The battery of an outdoor drone is switched on by a push switch inside its case. This part lets a finger work the switch and keeps water out.

- The case wall is flat, 1.4 mm thick, with a 7 mm hole centred on the switch.
- The switch's face lies 2.45 mm below the wall's outer surface. It must not be pressed at rest.
- The wall round the hole is free for at least 15 mm.
- The battery is handled with gloves, in rain, from -20 to 40 °C.
- Nothing may come loose inside the case.
- 4,000 a year.

A separate hard button would need a guide, a seal and a stop. A rubber skin over the hole does all of this in one piece, and EPDM stays flexible in the cold and stands sun and rain.

The skin is a disc 11 mm across and 1 mm thick. It overlaps the 7 mm hole by 2 mm all round, which is the land for the adhesive. The edge tapers to 10 mm at the top, so that a glove does not catch it.

A pip in the middle reaches 2.0 mm inward and stops 0.45 mm short of the switch. The pip's moulded length varies by about 0.15 mm and the switch's depth by about 0.2 mm, so the gap is 0.1 to 0.8 mm. A pip of 2.4 mm would stop only 0.05 mm short, and in some batteries it would press the switch by up to 0.3 mm at rest. A gloved finger is wider than the hole and would rest on the glued rim before it had pushed a flat skin that far, so the skin has a rounded crown over the pip, 2.8 mm across and 1.5 mm high. Closing the gap takes up to 0.8 mm of that height, which leaves at least 0.7 mm for the switch's own travel and the squeeze of the rubber. The crown stands 2.5 mm proud of the wall, so the battery must be laid flat and not stood on this end, where its weight could work the switch. The pip is 2.8 mm thick at its root, so a ring of thin rubber about 2 mm wide is left round it to flex. It is part of the skin and cannot fall into the case.

The model, in build123d:

```python
"""Power button. A rubber skin over the hole in the case; its pip ends short of the switch inside, and a crown over the pip meets the finger."""

from math import atan2, cos, tan
from build123d import *

ADD = Mode.ADD
Z = Vector(0, 0, 1)


def outline(corners, inset=0):
    """A sketch through corners (u, v) or (u, v, radius), moved inward by inset."""
    spots = [Vector(c[0], c[1]) for c in corners]
    hand = 1 if sum(a.cross(b).Z for a, b in zip(spots, spots[1:] + spots[:1])) > 0 else -1
    turns = []
    for k, spot in enumerate(spots):
        come, go = (spot - spots[k - 1]).normalized(), (spots[(k + 1) % len(spots)] - spot).normalized()
        bend = atan2(come.cross(go).Z, come.dot(go))
        spot += Z.cross(come + go).normalized() * (hand * inset / cos(bend / 2))
        if len(corners[k]) < 3 or not corners[k][2]:
            turns.append([spot])
            continue
        r = max(corners[k][2] - inset * (1 if bend * hand > 0 else -1), 0.2)
        reach = r * abs(tan(bend / 2))
        turns.append([spot - come * reach, spot + (go - come).normalized() * (r / cos(bend / 2) - r), spot + go * reach])
    edges = []
    for turn, following in zip(turns, turns[1:] + turns[:1]):
        if len(turn) == 3:
            edges.append(Edge.make_three_point_arc(*turn))
        if (following[0] - turn[-1]).length > 1e-6:
            edges.append(Edge.make_line(turn[-1], following[0]))
    return Face(Wire(edges))


def turned(profile, mode=ADD):
    """A profile of (r, z) corners, revolved about z."""
    return revolve(Plane.XZ * outline(profile), Axis.Z, mode=mode)


with BuildPart() as button:
    turned([(0, -2), (1.2, -2), (1.4, 0), (5.5, 0), (5, 1), (1.4, 1), (1.4, 2.5, 1), (0, 2.5)])

result = button.part
```
